- When a 23 kg battery section is pushed onto its neighbour by hand, this part sets its angle before seals and electrical contacts meet.
- Datum: middle of the battery cap's 14 mm flange. The part sits there on a flat 84.8 mm from the hull's axis, in a seat 10.05 wide, over one M3 thread at the datum.
- The neighbouring hull has a slot 10.2 wide and 27 deep from its face, with its floor 0.2 lower than the seat.
- The cap's sealed spigot reaches 23 mm beyond the flange. Its first O-ring starts to enter about 18 mm before home.
- A clamp passes over it afterwards and leaves 5.4 mm above the seat.
- Sea water, sand, repeated sliding on anodised metal.
- Two per vehicle, 120 a year.

The angle must be right at 19 mm from home, just before the first O-ring grips. The key therefore reaches as far as the spigot, 23 mm past the flange, and only its last 4 mm taper, from 10 mm down to 3. That narrow tip finds the slot while the section is still up to 3.6 mm out round the hull. Toward the axis it has only the 0.2 mm above the slot's floor, but the spigot's end still has 1.75 mm of play all round in the hull's mouth when the tip arrives. A blunt tip could therefore arrive 1.55 mm too low and butt on the hull's face. So the tip's underside has a bevel, 2 mm high at the end and running out over the last 5 mm, which leaves 0.45 mm to spare as the tip arrives. By the time the bevel has run out, the mouth has centred the spigot to 0.05 mm. Once the full width is in, there is 0.1 mm on each side.

Acetal slides on the hull's anodised slot without scratching it, doesn't corrode, and can be replaced if it is chipped. It is milled from flat stock, as the outline is plain and the width matters; the bevel takes a second clamping.

At 4.5 mm thick it clears the clamp. One countersunk M3 screw holds it with the head below the surface, and the seat's walls keep it from turning.

The model, in FreeCAD:

```python
"""Guide key. Is in its slot 19 from home, before the O-rings grip and the contacts meet. Both keys stand to starboard, so the section won't go in end for end"""

import FreeCAD as App
import Part
from FreeCAD import Vector

FLANGE_W = (4, 4, 14, 14, 4)  # the flange between two hull faces carries the depth load
SPIGOT_L = 23
GUIDE_W = 10
GUIDE_H = 4.5
GUIDE_NOSE = (4, 3)
GUIDE_BEVEL = (5, 2)  # length and height, under the tip: the spigot still has 1.75 of play when the tip meets the hull's face
CLEARANCE = {3: 3.4, 4: 4.5, 6: 6.6}


def outline(points):
    """A closed sketch."""
    return Part.Face(Part.makePolygon([*points, points[0]]))


def clear(place, d, depth):
    """Clearance for a screw; countersunk for ISO 10642."""
    r, sink = CLEARANCE[d] / 2, 2.24 * d + 0.2
    down = Vector(0, 0, -1)
    hole = Part.makeCylinder(r, depth, place, down)
    return hole.fuse(Part.makeCone(sink / 2, r, sink / 2 - r, place, down))


CAP_HALF = FLANGE_W[2] / 2
GUIDE_BORES = [clear(Vector(0, 0, GUIDE_H), 3, GUIDE_H + 1)]


def guide_outline():
    tip, back, (nose_l, nose_w) = -CAP_HALF - SPIGOT_L, CAP_HALF - 0.3, GUIDE_NOSE
    side = [(tip, nose_w / 2), (tip + nose_l, GUIDE_W / 2), (back, GUIDE_W / 2)]
    return outline([*(Vector(x, -y, 0) for x, y in side), *(Vector(x, y, 0) for x, y in side[::-1])])


def bevel_outline():
    """The wedge that is cut from under the tip, seen from the side; it reaches beyond the key."""
    tip, (length, height) = -CAP_HALF - SPIGOT_L, GUIDE_BEVEL
    points = [(tip - length, 2 * height), (tip + 2 * length, -height), (tip - length, -height)]
    return outline([Vector(x, -GUIDE_W, z) for x, z in points])


key = guide_outline().extrude(Vector(0, 0, GUIDE_H))
key = key.cut(bevel_outline().extrude(Vector(0, 2 * GUIDE_W, 0)))
for bore in GUIDE_BORES:
    key = key.cut(bore)

result = key.removeSplitter()
Part.show(result)
```
